Inside a ring magnet of 16.1 mm bore, this part gathers the flux and hands it to a fixed 13 mm steel post at the end of the piston's stroke. From its rear end, it is seated in an aluminium holder with a 16 mm bore for 4 mm, where a 14 x 1 mm O-ring must stop air leaking along the M4 screw that enters 8.5 mm; the magnet and its cover plate then reach to 34 mm. With the piston forward the post's end stands at 28.4 mm and must never be struck, although the piston's buffer may give 0.6 mm and the piston may stray 0.3 mm sideways. 1,000 are made yearly.

The job is to carry flux, and the shape is round, so I turn it from 11SMnPb30 and nickel plate it. The outside is 15.92 mm and the length 34 mm, level with the magnet's cover plate; the bond fills the 0.09 mm to the magnet.

Flux crosses to the post better over a side wall than over an end gap that has to allow for the buffer. So the front has a 13.9 mm recess, 6.5 mm deep, that swallows the post by 5.6 mm. The gap is 0.45 mm a side, more than the stray, and 0.9 mm at the end, more than the buffer gives.

The M4 thread is 11 mm deep, drilled to 13 mm, which leaves nearly 14 mm of solid steel before the recess. The O-ring groove has a 14.4 mm root, for 20% squeeze, and lies in the middle of the holder's seat.

The part in CadQuery (millimetres):

```python
"""Core yoke."""

import math
import cadquery as cq

LEAD_IN, THREAD_MOUTH = 0.3, 0.15
PLAY = 0.08  # pilots and seats, off the shaft; the coats take up to half of it
DRILL_POINT = 140
M4 = 4
M4_PITCH = 0.7
STATIC_GROOVE_WIDTH = 1.5
CORE_GROOVE_D = 14.4
HOLDER_PILOT = 4
CORE_D, YOKE_LENGTH = 16, 34
CORE_THREAD = 11
CORE_DRILLED = 13
POST_GAP = 0.45
POST_D = 13
CORE_RECESS_DEPTH = 6.5
CORE_RECESS_D = POST_D + 2 * POST_GAP


def point_length(d):
    return d / 2 / math.tan(math.radians(DRILL_POINT / 2))


def blind_hole(d, depth, drill, drilled, mouth):
    """A hole that runs down from the origin: tapped or reamed to d over depth, drilled on to its point, chamfered at the mouth."""
    corners = [(0, 0), (d + 2 * mouth, 0), (d, -mouth), (d, -depth), (drill, -depth), (drill, -drilled), (0, -drilled - point_length(drill))]
    return (
        cq.Workplane("XZ")
        .polyline([(diameter / 2, z) for diameter, z in corners])
        .close()
        .revolve(360, (0, 0, 0), (0, 1, 0))
    )


core = (
    cq.Workplane("XY")
    .circle((CORE_D - PLAY) / 2)
    .extrude(YOKE_LENGTH)
    .faces(">Z")
    .workplane()
    .hole(CORE_RECESS_D, CORE_RECESS_DEPTH)
    .faces("<Z or >Z")
    .edges()
    .chamfer(LEAD_IN)
)

# Its O-ring shuts the way from one chamber to the other along the piston screw
groove = (
    cq.Workplane("XY", origin=(0, 0, (HOLDER_PILOT - STATIC_GROOVE_WIDTH) / 2))
    .circle(CORE_D / 2)
    .circle(CORE_GROOVE_D / 2)
    .extrude(STATIC_GROOVE_WIDTH)
)
core = core.cut(groove)

thread = blind_hole(M4, CORE_THREAD, M4 - M4_PITCH, CORE_DRILLED, THREAD_MOUTH)
core = core.cut(thread.rotate((0, 0, 0), (1, 0, 0), 180))

result = core
```
